- What a child from three years holds to push and steer a doll stroller; one on each handle.
- Handle tube: 11 mm outside, 0.6 mm wall, rising at 42.5° from the floor. It has a cross hole for a 4 mm rivet, 22 mm from its upper end. That rivet is the datum.
- The grip must cover the tube's cut end and must not turn on it.
- Load: a pull of 90 N along the tube, away from it.
- It is pressed on and riveted after the seat's loops have passed over the tube.
- Small hands, sweat, sun and rain.
- 200,000 a year; the same piece should serve left and right.

A hook gives a small hand something to pull against as well as push. It rises to 75 mm from the tube's axis, and halfway up it is about 16 x 16 mm thick. It is symmetrical about its middle plane, so one mould serves both sides.

Solid PP of that thickness would sink and cool slowly. I leave a 2.5 mm web with a rim about 2.4 mm thick round it, the full 16 mm wide. The piece is moulded on its side, and a slide forms the socket.

The socket is 36.5 mm deep and its floor covers the tube's end. Four crush ribs take up the play that the draft leaves. The rivet stops the grip from turning or coming off: under 90 N it bears on two walls of 2.1 mm with 5.4 MPa, and 12 mm of plastic lies between hole and mouth. A raised ring surrounds the rivet's head, and a second one stands 17 mm further up.

The model, in FreeCAD:

```python
"""Grip."""

import math

import FreeCAD as App
import Part
from FreeCAD import Vector

TUBE = 11
TUBE_R = TUBE / 2
HOLE = 4.3
DRAFT = 0.6
CRUSH_W, CRUSH = 1.2, 0.03  # ribs in a socket, and how far they stand into the bare tube
BORE = 11.3
BRACKET = 16
GRIP_H, GRIP_MOUTH, GRIP_DEEP, GRIP_RIM, GRIP_WEB = 14.6, 14.5, 22, 2.2, 2.5
THROAT_AT, RING_AT = 27.5, 17
HOOK = [(10, -61), (45, -67), (6, -47), (5.4, 213), (76, 52)]  # arcs, from the throat round the tip to the heel

X = Vector(1, 0, 0)
Z = Vector(0, 0, 1)


def socket(x):
    """Room for a tube, from its floor at x toward +x."""
    widening = 70 * math.tan(math.radians(DRAFT))
    return Part.makeCone(BORE / 2, BORE / 2 + widening, 70, Vector(x, 0, 0), X)


def ribbed_socket(x, mouth):
    """The same, less four ribs with a lead-in, which the tube crushes as it is pressed in."""
    rib = Part.makeBox(mouth - x, 2, CRUSH_W, Vector(x, TUBE_R - 1, -CRUSH_W / 2))
    ribs = Part.makeCompound([rib.rotated(Vector(), X, angle) for angle in (45, 135, 225, 315)])
    tube = Part.makeCylinder(TUBE_R - CRUSH, mouth - x, Vector(x, 0, 0), X)
    r = TUBE_R - 0.1
    lead_in = Part.makeCone(r, r + 3 * math.tan(math.radians(20)), 3, Vector(mouth - 3, 0, 0), X)
    return socket(x).cut(ribs.cut(tube).cut(lead_in))


def collars():
    """The ring that stands round the rivet's head, and a second one further up that surrounds no rivet."""
    rings = []
    for x in (0, -RING_AT):
        base = Vector(x, 0, BRACKET / 2)
        rings.append(Part.makeCylinder(5.3, 0.6, base).cut(Part.makeCylinder(4.3, 0.6, base)))
    return rings


def grip_socket():
    return ribbed_socket(-GRIP_DEEP, GRIP_MOUTH)


def hook(z, end, inset=0):
    """The hook's outline at height z, its shank cut off at x = end, drawn inset from the edge."""
    half = GRIP_H / 2 - inset
    x, y, heading = -THROAT_AT, half, 180
    start = Vector(end, half, z)
    last = Vector(x, y, z)
    edges = [Part.LineSegment(start, last).toShape()]

    def turn(radius, angle):
        """Middle and end of a tangent arc; a positive angle turns left."""
        r = math.copysign(radius, angle)
        a = math.radians(heading)
        cx, cy = x - r * math.sin(a), y + r * math.cos(a)
        return [
            Vector(cx + r * math.sin(b), cy - r * math.cos(b), z)
            for b in (math.radians(heading + angle / 2), math.radians(heading + angle))
        ]

    for radius, angle in HOOK:
        middle, tip = turn(radius - math.copysign(inset, angle), angle)
        edges.append(Part.Arc(last, middle, tip).toShape())
        last = tip
        x, y = tip.x, tip.y
        heading += angle
    middle, heel = turn(y + half, 90)
    corner = Vector(end, -half, z)
    edges.append(Part.Arc(last, middle, heel).toShape())
    edges.append(Part.LineSegment(heel, corner).toShape())
    edges.append(Part.LineSegment(corner, start).toShape())
    return Part.Wire(edges)


def drafted_hook(z, far_z, end, inset=0):
    """The hook as a solid from z to far_z, all its walls leaning inward by one degree."""
    lean = abs(far_z - z) * math.tan(math.radians(1))
    return Part.makeLoft([hook(z, end, inset), hook(far_z, end - lean, inset + lean)], True, True)


def edges_at(shape, z):
    """The edges that lie level at height z."""
    return [
        e for e in shape.Edges
        if abs(e.CenterOfMass.z - z) < 1e-3 and all(abs(v.Z - z) < 1e-3 for v in e.Vertexes)
    ]


part = drafted_hook(0, BRACKET / 2, GRIP_MOUTH)
rim = [e for e in edges_at(part, BRACKET / 2) if e.CenterOfMass.x < GRIP_MOUTH - 1]
part = part.makeFillet(1.8, rim)
web = drafted_hook(BRACKET / 2, GRIP_WEB / 2, -GRIP_DEEP - 3, GRIP_RIM + 0.2)
part = part.cut(web)
part = part.makeFillet(0.7, edges_at(part, GRIP_WEB / 2))
part = part.multiFuse(collars())
part = part.fuse(part.mirror(Vector(), Z)).removeSplitter()
part = part.cut(grip_socket())

result = part.cut(Part.makeCylinder(HOLE / 2, 2 * BRACKET, Vector(0, 0, -BRACKET))).removeSplitter()
Part.show(result)
```
